- Driven gear on a hollow shaft that bends a robot's wrist through a 33:1 reducer.
- Datum: the face of the shaft's ball bearing (30 × 47 × 9). From there the shaft is Ø30.014 for 19 mm, up to a 1 mm shoulder. The gear fills this space, and may touch only the bearing's inner ring.
- The shaft has a seat for a low key, 8 × 5 × 18, sunk 3.1 mm.
- Pinion: 18 teeth, module 1.5, 20°, on an axis 76.5 mm away, covering 4 to 20 mm. Its teeth are thinned by 0.06; total backlash is to be 0.18.
- Another gear turns from 27 mm on; the chamber's radius is 68.
- Peak torque 45 N m, reversing, at about 950 rpm, in grease.
- 300 a year.

The centre distance asks for 2 × 76.5 / 1.5 - 18 = 84 teeth, with tips at Ø129, 3.5 mm inside the chamber. Peak tooth force is 45 / 0.063 = 710 N, which a 14 mm face carries at about 34 MPa over width times module. The teeth run from 5 to 19 mm, inside the pinion's band.

The first 5 mm are a hub of only Ø39, so that the gear meets the bearing's inner ring and stays off its outer one. Between that ring and the shoulder it can't move along the shaft.

The bore is ground to 29.98, a light press. The key backs it up: 45 N m at 15 mm radius is 3 kN, or 88 MPa on the 1.9 mm of key that stands out. The keyway leaves 1.8 mm of hub at its corners.

The wheel is turned, broached and hobbed from 16MnCr5, then case-hardened. Its teeth are thinned by 0.12 and not ground, since the reducer cuts the play to 0.3 minutes of arc.

The part in CadQuery (millimetres):

```python
"""A5 wheel."""

import math
import cadquery as cq

PRESS = 0.02
KEY_WIDTH, KEY_HEIGHT, KEY_SUNK = 8, 5, 3.1
MODULE, COUNT, BACKLASH = 1.5, 84, 0.12
WRIST_WHEEL_W = 14
WRIST_WHEEL_HUB = 19


def snug(d):
    """The radius of a bore that grips a ring, or of a shaft on which one slides."""
    return (d - PRESS) / 2


def polar(radius, angle):
    return radius * math.cos(angle), radius * math.sin(angle)


def half_tooth(module, count, backlash, radius):
    """Half the angle that an involute tooth of 20 degrees takes at a radius."""
    pitch_r, pressure = module * count / 2, math.radians(20)
    roll = math.acos(min(1, pitch_r * math.cos(pressure) / radius))
    return (math.pi * module / 2 - backlash) / (2 * pitch_r) + math.tan(pressure) - pressure - math.tan(roll) + roll


def tooth_gaps(module, count, backlash, z0, z1):
    """The ring that a hob takes out of a blank. A tooth stands on x."""
    pitch_r, step = module * count / 2, 2 * math.pi / count
    root = module * (count / 2 - 1.25)
    over = module * (count / 2 + 1) + 0.1 * module

    def spot(radius, side, tooth):
        return polar(radius, tooth * step + side * half_tooth(module, count, backlash, radius))

    ring = cq.Workplane("XY", origin=(0, 0, z0)).circle(over + 1).moveTo(*spot(root, -1, 0))
    for k in range(count):
        if k:
            ring = ring.lineTo(*spot(root, -1, k))
        ring = (
            ring.threePointArc(spot(pitch_r, -1, k), spot(over, -1, k))
            .lineTo(*spot(over, 1, k))
            .threePointArc(spot(pitch_r, 1, k), spot(root, 1, k))
        )
    return ring.close().extrude(z1 - z0)


radius = 15
bore = snug(2 * radius)
hub = radius + 4.5
tip = MODULE * (COUNT / 2 + 1)
rim_z = WRIST_WHEEL_HUB - WRIST_WHEEL_W
keyway_top = radius + KEY_HEIGHT - KEY_SUNK + 0.3

# (radius, z) points, chamfered at both ends and at the bore's mouths
blank = (
    cq.Workplane("XZ")
    .polyline([
        (hub - 0.5, 0),
        (hub, 0.5),
        (hub, rim_z),
        (tip, rim_z),
        (tip, WRIST_WHEEL_HUB - 0.5),
        (tip - 0.5, WRIST_WHEEL_HUB),
        (bore + 0.6, WRIST_WHEEL_HUB),
        (bore, WRIST_WHEEL_HUB - 0.6),
        (bore, 0.6),
        (bore + 0.6, 0),
    ])
    .close()
    .revolve(360, (0, 0, 0), (0, 1, 0))
)

keyway = cq.Workplane("XY").box(keyway_top, KEY_WIDTH, WRIST_WHEEL_HUB, centered=(False, True, False))

wheel = blank.cut(keyway).cut(tooth_gaps(MODULE, COUNT, BACKLASH, rim_z, WRIST_WHEEL_HUB))

result = wheel
```
